This piece joins a removable elbow housing to the carbon tube of a desktop robot arm.

- Datum: elbow axis; z along the tube, x and y across it; mm.
- Housing: Ø54 face at z 23, with a central pilot Ø30.96 that stands 3 mm proud. Four M2.5 screws come through it at (±22.6, −2) and (±17.5, 14.3) and reach 4.5 past the face. A Ø3 dowel at (21.5, 6.3) sets the angle.
- Tube: bought carbon fibre, outside 40, bore 34, cut to length to suit.
- A board tray of radius 15.1 slides through with the housing and must pass freely.
- Bending at the joint: 6 N m in use, 11 at the drive's peak.
- The joint to the tube is permanent; the housing comes off for service.
- Indoors, 10 to 35 °C. 150 a year.

Carbon tube can't hold small threads, so a metal end is bonded in for good and takes the screws. The part is round, so I turn it from 6061 and then drill the face.

The collar matches the housing at 54 mm and is 9 mm long. The threads are 5.3 deep and their drill points end 2.4 mm short of the far side. A 4 mm radius leads the eye down to the 40 mm tube.

The spigot is 33.7 mm, which leaves 0.15 mm all round for adhesive, and 30 mm long. At 11 N m the pressure at its ends is about 6 × 11,000 / (30² × 33.7) = 2.2 MPa, low for an epoxy joint.

The bore is 31 throughout. It centres the housing's pilot with 0.04 mm of play and lets the tray pass, and the spigot keeps a 1.35 mm wall. The dowel is pressed into this side, so it stays when the housing comes off.

CAD program (FreeCAD, mm):

```python
"""Lower sleeve."""

import FreeCAD as App
import Part
from FreeCAD import Vector
from math import cos, radians, sin, tan

PITCH = {2: 0.4, 2.5: 0.45, 3: 0.5, 4: 0.7, 5: 0.8, 6: 1}
PRESS = 0.02
LEAD = 0.3
DOWEL = 3
KNUCKLE_D = 54
TUBE_BORE = 34
LOWER_COLLAR = 32
SPIGOT_D = TUBE_BORE - 0.3
SPIGOT_BORE = 31
BOND_LENGTH = 30
SEAM = 23
KNUCKLE_SCREWS = [(side * x, y) for side in (-1, 1) for x, y in ((22.6, -2), (17.5, 14.3))]
KNUCKLE_DOWEL = (21.5, 6.3)
FLIP = App.Rotation(Vector(1, 0, 0), 180)


def spots(points, z):
    """Places at the given x and y on a face that looks down."""
    return [App.Placement(Vector(x, y, z), FLIP) for x, y in points]


def revolved(wire):
    """The solid of a closed half section turned about z."""
    return Part.Face(wire).revolve(Vector(0, 0, 0), Vector(0, 0, 1), 360)


def Bore(*steps, lead=0):
    """A hole down from its place, in steps of (diameter, depth), with a drill's point, and a lead-in if asked for."""
    rim, top = [(0, 0), (steps[0][0] / 2 + lead, 0)], lead
    for diameter, depth in steps:
        rim += [(diameter / 2, -top), (diameter / 2, -depth)]
        top = depth
    rim.append((0, -top - steps[-1][0] / 2 / tan(radians(70))))
    points = [Vector(r, 0, z) for r, z in dict.fromkeys(rim)]
    return revolved(Part.makePolygon(points + points[:1]))


def Tapped(size, depth):
    return Bore((size, depth), (size - PITCH[size], depth + 2 * PITCH[size]))


def Reamed(diameter, depth):
    return Bore((diameter, depth), (round(diameter - 0.2, 1), depth + 0.7), lead=LEAD)


collar = LOWER_COLLAR
edge = 4
chamfer = 0.5

radius = KNUCKLE_D / 2
bore = SPIGOT_BORE / 2
spigot = SPIGOT_D / 2
end = collar + BOND_LENGTH

# Corners as (radius, z), from the collar's rounded edge round to its other end
corners = [
    (radius - edge, collar),
    (spigot, collar),
    (spigot, end - LEAD),
    (spigot - LEAD, end),
    (bore + chamfer, end),
    (bore, end - chamfer),
    (bore, SEAM + chamfer),
    (bore + chamfer, SEAM),
    (radius, SEAM),
    (radius, collar - edge),
]
points = [Vector(r, 0, z) for r, z in corners]
middle = Vector(radius - edge + edge * cos(radians(45)), 0, collar - edge + edge * sin(radians(45)))
rounding = Part.Arc(points[-1], middle, points[0]).toShape()
sleeve = revolved(Part.Wire(Part.makePolygon(points).Edges + [rounding]))

holes = [Tapped(2.5, 5.3).transformed(place.toMatrix()) for place in spots(KNUCKLE_SCREWS, SEAM)]
holes += [Reamed(DOWEL - PRESS, 4).transformed(place.toMatrix()) for place in spots([KNUCKLE_DOWEL], SEAM)]

result = sleeve.cut(holes)
Part.show(result)
```
